Three servo drives of a mobile robot sit over an opening in the hull's floor. One part has to close that opening from below, carry the drives and take away their heat. It should come off downward with the drives on it.

- Datum: the opening's centre. The opening is 150 mm long and 234 mm wide.
- M4 threads in the floor: 85 mm before and behind the centre, at 0 and 110 mm to each side.
- The hull's side walls leave 128 mm to each side.
- Drives: 0.3 kg each, side by side at 80 mm pitch. Each has two 4.5 mm holes, 64 mm before and behind the centre.
- Heat: about 5 W per drive in steady travel.
- A 1 mm rubber gasket seals the joint.
- The ground is 100 mm below; expect splashes and stones.
- Quantity: 40 a year.

A flat sheet does all three jobs. In 5052 aluminium it spreads the heat and doesn't rust where a stone chips the paint. With 15 W over 0.048 m² and 10 W/m²K to the air, it settles about 31 K above ambient.

The plate is 190 x 252 mm and 2 mm thick, laser-cut with 8 mm corners. It overlaps the opening by 20 mm at front and rear, where the screws sit, and by 9 mm at the sides, which still leaves 2 mm to the side walls.

Six 4.5 mm holes take the floor screws. Six 4 mm holes take press-in studs for the drives. Their heads end flush underneath, so they can't catch on rubble, and the drives can be nutted down on the bench before the plate goes up.

The part in CadQuery (millimetres):

```python
"""Belly plate."""

import cadquery as cq

CLEAR = {2.5: 2.9, 3: 3.4, 4: 4.5, 5: 5.5, 6: 6.6, 8: 9, 10: 10.2}


def grid(us, vs):
    return [(u, v) for u in us for v in vs]


def about(middle, half):
    return middle - half, middle + half


BELLY_T = 2
SERVO_X = 135
SERVO_Y = 80
SERVO_STUDS = grid(about(SERVO_X, 64), (-SERVO_Y, 0, SERVO_Y))
BELLY_SCREWS = grid(about(SERVO_X, 85), (-110, 0, 110))
BELLY_SIZE = (2 * 95, 2 * 126)


def make_belly_plate():
    """Carries and cools the three servo drives.
    The opening's centre is at x = 135, y = 0, with x toward the robot's tail; the plate's top face is at z = 0."""
    return (
        cq.Workplane("XY")
        .moveTo(SERVO_X, 0)
        .rect(*BELLY_SIZE)
        .extrude(-BELLY_T)
        .edges("|Z")
        .fillet(8)
        .faces(">Z")
        .workplane(origin=(0, 0, 0))
        .pushPoints(BELLY_SCREWS)
        .hole(CLEAR[4])
        .faces(">Z")
        .workplane(origin=(0, 0, 0))
        .pushPoints(SERVO_STUDS)
        .hole(4)
    )


result = make_belly_plate()
```
